Design the strut that steadies a helicopter's tail boom against the airframe, one on each side. Its end fittings are given: their eyes are 555.26 mm apart, and each has a shoulder 20 mm from the eye's centre, followed by a round plastic spigot of 5.8 mm diameter and 16 mm length that points at the other eye. A short sleeve will be made to suit the outside of each end. When the tail rotor pushes hardest, the strut carries up to 160 N, as push or pull. A 4 mm cable is tied along one of the pair. It lives outdoors in dust and dew, and 50 are needed a year.

A long strut under 160 N of push fails by buckling, not by crushing, so the outside diameter decides. I take drawn 6061 tube, 8 mm outside with a 1 mm wall, saw it to 515 mm and anodise it.

Pinned at eyes 555 mm apart, it buckles at π² × 68,900 × 137 / 555² = 303 N, nearly twice the load. A 6 mm tube with the same wall would buckle at 113 N.

The 6 mm bore takes the 5.8 mm spigots with 0.1 mm all round for adhesive. The length leaves just over 0.1 mm at each shoulder, so the fittings can set the distance between the eyes while the joint cures.

There are no holes or flattened ends to weaken the tube, and the saw is the only tool that shapes it.

The part in build123d (millimetres):

```python
"""Brace."""

from build123d import *

PLATE = 2
FRAME_IN = 30
FRAME_OUT = FRAME_IN + PLATE
BOOM_WALL = 1
BRACE_D = 8
BRACE_FOOT = (168, 168)
BRACE_HEAD = (714, 268)
BRACE_PAD = 18
BRACE_NECK = 20
CUT = Mode.SUBTRACT
BRACE_RUN = Vector(BRACE_PAD - FRAME_OUT, BRACE_HEAD[0] - BRACE_FOOT[0], BRACE_HEAD[1] - BRACE_FOOT[1])
BRACE_L = round(BRACE_RUN.length - 2 * BRACE_NECK - 0.5)
outside = BRACE_D
inside = BRACE_D - 2 * BOOM_WALL
length = BRACE_L

with BuildPart() as piece:
    with BuildSketch():
        Circle(outside / 2)
        if inside:
            Circle(inside / 2, mode=CUT)
    extrude(amount=length)

result = piece.part
```
